A ring is wanted to enclose the holding brake of a servo motor, between two cast plates whose joint faces lie 40 mm apart. Take the front face as datum.

Both plates have a spigot 122.95 across and 5.5 long with an O-ring, and an outline 130 across 83 mm flats, with the corners cut back to a 130 circle. Four M5 screws pass from the rear plate to the stator housing ahead, on a 135 circle at 60° and every 90° on.

The brake inside is 96 across; its lead outlet reaches 53 from the axis. Its socket stands on the top flat, centred at 20: flange 25 square, body 12 across below it, four M2.5 screws 18 apart both ways.

The ring carries only the screws' clamping force. Coolant mist outside, IP65. We build 10,000 a year.

Nothing here changes along the length except the ends, so I saw it from a 6063-T6 extrusion that follows the plates' outline. A casting would need draft in the bore and a much dearer die.

The extruded bore of 120.5 clears the brake and its leads without machining. Only the ends are bored, to 123 and 6.5 deep, with a lead-in that eases the O-rings in. Both are cut in one chucking, so the two plates line up.

The M5 screws pass through 5.5 mm holes in the solid metal beside the bore.

The socket's body drops through a 14 mm hole. Its M2.5 threads are blind, 3.5 deep, and the drill's point ends about 0.8 mm short of the bore. Coolant that creeps down a screw therefore gets no further, and the screws need no seals.

The part in CadQuery (millimetres):

```python
"""Brake housing.

Its front face lies on z = 0, with z to the rear and y up. The values named _AT count from the motor's mounting face, 127 ahead of it.
"""

import math
import cadquery as cq

FRAME = 130
HALF = FRAME / 2
LAND = 83  # width of each flat of the body
CORNER_D = 130  # the body's corners are cut back to this circle
GROOVE_W = 5
SIDE_GROOVES = [(12, 2), (19, 3.5), (26, 5.5)]  # distance from the middle, depth
TOP_GROOVE = (26.5, 5.5)  # the same pair in the underside
FLANGE_T = 15
HOUSING_L = 102
SHIELD_T = 10
BRAKE_HOUSING_L = 40
HOUSING_AT = FLANGE_T
SHIELD_AT = HOUSING_AT + HOUSING_L
BRAKE_HOUSING_AT = SHIELD_AT + SHIELD_T
REGISTER_D, REGISTER_L = 123, 6.5
EXTRUDED_BORE = 120.5
TIE_PCD, TIE_ANGLE = 135, 60  # the four M5 screws that pass through
PITCH = {2.5: 0.45, 3: 0.5, 4: 0.7, 5: 0.8, 6: 1}
CLEAR = {2.5: 2.9, 3: 3.4, 4: 4.5, 5: 5.5}
BRAKE_SOCKET_AT = 147
SMALL = dict(flange=25, thick=1.8, pitch=18, screw=2.5, barrel=16, bore=13, high=11.7, tail=12, hole=14)  # shell size 16
SMALL_THREAD, SMALL_RUNOUT = 3.5, 1.6  # blind in the housing's wall: depth, and pitches drilled beyond it


def polar(r, angle):
    return r * math.cos(math.radians(angle)), r * math.sin(math.radians(angle))


def spun(point, angle):
    x, y = point
    return polar(math.hypot(x, y), math.degrees(math.atan2(y, x)) + angle)


def bolt_circle(pcd, count, start=0):
    return [polar(pcd / 2, start + 360 * k / count) for k in range(count)]


def corners(w, h):
    return [(w / 2, h / 2), (-w / 2, h / 2), (-w / 2, -h / 2), (w / 2, -h / 2)]


def tan(angle):
    return math.tan(math.radians(angle))


def turned(points):
    """The solid of revolution of a section given as (r, z)."""
    return cq.Workplane("XZ").polyline(points).close().revolve(360, (0, 0), (0, 1))


def tap_drill(d, thread, runout=3):
    """Diameter and full depth of the hole under a blind thread."""
    return round(d - PITCH[d], 2), thread + runout * PITCH[d]


def blind_thread(d, thread, runout=3):
    """A tapped hole that runs from z = 0 toward +z and ends in the drill's point."""
    core, deep = tap_drill(d, thread, runout)
    return turned([(0, 0), (d / 2, 0), (d / 2, thread), (core / 2, thread), (core / 2, deep), (0, deep + core / 2 * tan(20))])


def body(length):
    shoulder = math.sqrt((CORNER_D / 2) ** 2 - (LAND / 2) ** 2)
    quarter = [(HALF, LAND / 2), (shoulder, LAND / 2), (LAND / 2, shoulder), (LAND / 2, HALF)]

    def reach(edge):
        return max(abs(edge.Center().x), abs(edge.Center().y))

    return (
        cq.Workplane("XY")
        .polyline([spun(p, 90 * k) for k in range(4) for p in quarter])
        .close()
        .extrude(length)
        .edges("|Z")
        .filter(lambda e: reach(e) > HALF - 1)
        .fillet(1.2)
        .edges("|Z")
        .filter(lambda e: reach(e) < shoulder + 1)
        .fillet(1)
    )


def grooves(points, w, h, length):
    return cq.Workplane("XY").pushPoints(points).rect(w, h).extrude(length).edges("|Z").fillet(0.6)


def extrusion(length):
    profile = body(length)
    for place, deep in SIDE_GROOVES:
        profile = profile.cut(grooves(corners(FRAME, 2 * place), 2 * deep, GROOVE_W, length))
    return profile.cut(grooves(corners(2 * TOP_GROOVE[0], FRAME), GROOVE_W, 2 * TOP_GROOVE[1], length))


def register_path(face, way):
    """The register in a housing's end, with its lead-in for the O-ring; way is +1 if it runs toward +z."""
    return [(REGISTER_D / 2 + 0.4, face), (REGISTER_D / 2, face + way), (REGISTER_D / 2, face + way * REGISTER_L)]


TIE_SCREWS = bolt_circle(TIE_PCD, 4, TIE_ANGLE)
BRAKE_SOCKET_THREADS = [(x, BRAKE_SOCKET_AT - BRAKE_HOUSING_AT + z) for x, z in corners(SMALL["pitch"], SMALL["pitch"])]
TOP = cq.Plane(origin=(0, HALF, 0), xDir=(1, 0, 0), normal=(0, -1, 0))  # x across, y along the shaft, z into the metal

bore = turned([
    (0, 0),
    *register_path(0, 1),
    (EXTRUDED_BORE / 2, REGISTER_L),
    (EXTRUDED_BORE / 2, BRAKE_HOUSING_L - REGISTER_L),
    *reversed(register_path(BRAKE_HOUSING_L, -1)),
    (0, BRAKE_HOUSING_L),
])
tie_holes = cq.Workplane("XY").pushPoints(TIE_SCREWS).circle(CLEAR[5] / 2).extrude(BRAKE_HOUSING_L)
socket_hole = (
    cq.Workplane(TOP)
    .center(0, BRAKE_SOCKET_AT - BRAKE_HOUSING_AT)
    .circle(SMALL["hole"] / 2)
    .extrude(10)
)
thread = blind_thread(SMALL["screw"], SMALL_THREAD, SMALL_RUNOUT).val()
socket_threads = (
    cq.Workplane(TOP)
    .pushPoints(BRAKE_SOCKET_THREADS)
    .eachpoint(lambda loc: thread.moved(loc), useLocalCoordinates=True)
)

result = extrusion(BRAKE_HOUSING_L).cut(bore).cut(tie_holes).cut(socket_hole).cut(socket_threads)
```
